The air block on the back of our exercise glove needs a printed label on top. The block is moulded ABS, 58 mm across the hand and 32 mm along it at mid-height. The two corners at the wrist are rounded to 8 mm, the two at the knuckles to 1 mm. Its sides lean in by 1 degree over the upper 6.5 mm, and the top edge is rounded to 0.7 mm. The label gets touched, brushed by sleeves and wiped with a damp cloth, and must not lift at the edges. It carries no load. One a glove, so 30,000 a year.

A label lifts where it runs over a rounded edge, so the size comes from the flat part of the top. The lean takes 0.1 mm and the rounding 0.7 mm from each side. I set the label 1.2 mm in from the block's outline, which leaves 0.4 mm to the rounding in case it is stuck on slightly askew.

That gives 55.6 x 29.6 mm. The wrist corners follow the block at 6.8 mm radius. The front corners get 0.5 mm, so they have no sharp point to peel from.

The material is self-adhesive PET film, 0.3 mm thick, which stands wiping better than paper. It is cut on a steel-rule die.

The part in build123d (millimetres):

```python
"""Top label."""

import math
from collections import namedtuple
from build123d import *

FAR = 400
Cloth = namedtuple("Cloth", "outline thickness bends holes", defaults=((), ()))
FILM_T = 0.3
MANIFOLD_L = 32
MANIFOLD_W = 58
MANIFOLD_R = 8
LABEL_MARGIN = 1.2


def allowance(bend, thickness):
    return math.radians(abs(bend.angle)) * (bend.radius + thickness / 2)


def start(bend):
    return Pos(bend.x, bend.y) * Rot(0, 0, bend.heading)


def swing(bend, thickness, part=1):
    """Carries the flat beyond a bend, or part of the way through it, to where it lies as worn."""
    centre = -bend.radius - thickness if bend.angle > 0 else bend.radius
    turn = Pos(0, 0, centre) * Rot(0, bend.angle * part, 0) * Pos(-allowance(bend, thickness) * part, 0, -centre)
    return start(bend) * turn * start(bend).inverse()


def oblong(x0, x1, width, r0=0, r1=0, y=0):
    return [(x0, y - width / 2, r0), (x1, y - width / 2, r1), (x1, y + width / 2, r1), (x0, y + width / 2, r0)]


def pattern(outline, holes=()):
    """The flat pattern as a face."""
    with BuildSketch() as sketch:
        Polygon(*[corner[:2] for corner in outline], align=None)
        for x, y, *radius in outline:
            if any(radius):
                fillet(sketch.vertices().sort_by_distance((x, y, 0))[0], radius[0])
        for hole in holes:
            add(pattern(hole), mode=Mode.SUBTRACT)
    return sketch.sketch


def drape(flat, thickness, bends, low, high, at=Location()):
    """The flats and curves of a pattern, as the layer from low to high on cloth of that thickness."""
    def zone(bend, begin):
        corners = [(begin, -bend.reach), (FAR, -bend.reach), (FAR, bend.reach), (begin, bend.reach)]
        return start(bend) * Face(Wire.make_polygon(corners))

    solids = []
    for bend in bends:
        width, sections = allowance(bend, thickness), []
        steps = round(max(3, abs(bend.angle) / 11, width / 2.5))
        for k in range(steps + 1):
            ruling = start(bend) * Edge.make_line((width * k / steps, -bend.reach), (width * k / steps, bend.reach))
            ends = [Vector(v) for edge in flat.intersect(ruling) for v in edge.vertices()]
            ends.sort(key=lambda p: p.dot(ruling.tangent_at(0)))
            corners = [p + Vector(0, 0, z) for p, z in ((ends[0], low), (ends[-1], low), (ends[-1], high), (ends[0], high))]
            sections.append(at * swing(bend, thickness, k / steps) * Wire.make_polygon(corners))
        beyond = Sketch(flat.intersect(zone(bend, width)).faces())
        solids += [Solid.make_loft(sections), *drape(beyond, thickness, bend.then, low, high, at * swing(bend, thickness))]
        flat = Sketch(flat.cut(zone(bend, 0)).faces())
    return solids + [at * Pos(0, 0, low) * Solid.extrude(face, (0, 0, high - low)) for face in flat.faces()]


TOP_LABEL = Cloth(oblong(LABEL_MARGIN - MANIFOLD_L, -LABEL_MARGIN, MANIFOLD_W - 2 * LABEL_MARGIN, MANIFOLD_R - LABEL_MARGIN, 0.5), FILM_T)
cloth = TOP_LABEL
layer = None

low, high = (0, layer) if layer else (-cloth.thickness, 0)
solids = drape(pattern(cloth.outline, cloth.holes), cloth.thickness, cloth.bends, low, high)
with BuildPart() as part:
    add(solids)

result = part.part
```
